A porcelain bushing stands on a rubber ring on a tank cover outdoors, and has to be held down by its flange. The flange is 120 in diameter and 21 high; above it the body is 86, and the lowest shed, 149 across, starts about 90 above the flange's underside. Three M10 studs stand on a 140 circle, 120° apart, with washers of 20. A fibre pad from 90 to 120 in diameter covers the flange. The nuts pull about 3 kN each, and the three studs must be tied together all round the porcelain. The porcelain comes in one piece, complete with its sheds. Two identical holding pieces are allowed on each bushing, which makes 2,400 a year.

A closed ring small enough to hold a 120 flange can't pass a 149 shed. So the plate is a horseshoe. Its 90 mm opening slides past the 86 body from the side, with 2 mm to spare each way.

One horseshoe would leave two of the studs on free arms, with nothing between them. The second lies on the first, turned by a third of a turn, and bridges that gap. Only the lower one touches the pad, so about a third of the pad is not pressed directly. The three 11 mm holes on the 140 circle fit in either position, and one pattern serves for both.

Each is 4 mm S235, cut by laser, tumbled and zinc plated against the weather. The outline is a 158 circle, which alone would end 1 mm short of the washers' outer edge at 80 from the centre. It therefore swells to 83 round each stud, on a 25 mm radius that runs smoothly into the circle. The tips of the opening are rounded to 4 mm, since they are pushed in close to the glaze.

The part in CadQuery (millimetres):

```python
"""Clamp plate. Open toward -x, so that it slides round the porcelain under the sheds. Two of these, a third of a turn apart, close to a ring."""

import math

import cadquery as cq

CLEAR = {4: 4.5, 6: 6.6, 10: 11, 12: 13.5}  # ISO 273 clearance holes
CLAMP_D, CLAMP_BORE, CLAMP_T, CLAMP_TIP_R = 158, 90, 4, 4
CLAMP_CIRCLE = 140
CLAMP_EAR, CLAMP_EAR_R = 4, 25  # the plates swell round each stud
THIRDS = (0, 120, 240)


def corner_on(edge, radius):
    """Whether an upright edge lies on a circle about the origin."""
    centre = edge.Center()
    return abs(math.hypot(centre.x, centre.y) - radius) < 1e-3


plate = (
    cq.Workplane("XY")
    .circle(CLAMP_D / 2)
    .extrude(CLAMP_T)
    .polarArray(CLAMP_D / 2 + CLAMP_EAR - CLAMP_EAR_R, 0, 360, len(THIRDS))
    .circle(CLAMP_EAR_R)
    .extrude(CLAMP_T)
)
plate = plate.edges("|Z").filter(lambda e: corner_on(e, CLAMP_D / 2)).fillet(CLAMP_EAR_R)

# the bore, open toward -x
opening = (
    cq.Workplane("XY")
    .moveTo(-CLAMP_D, -CLAMP_BORE / 2)
    .lineTo(0, -CLAMP_BORE / 2)
    .threePointArc((CLAMP_BORE / 2, 0), (0, CLAMP_BORE / 2))
    .lineTo(-CLAMP_D, CLAMP_BORE / 2)
    .close()
    .extrude(CLAMP_T)
)
plate = plate.cut(opening).edges("|Z").edges("<X").fillet(CLAMP_TIP_R)

studs = (
    cq.Workplane("XY")
    .polarArray(CLAMP_CIRCLE / 2, 0, 360, len(THIRDS))
    .circle(CLEAR[10] / 2)
    .extrude(CLAMP_T)
)

result = plate.cut(studs)
```
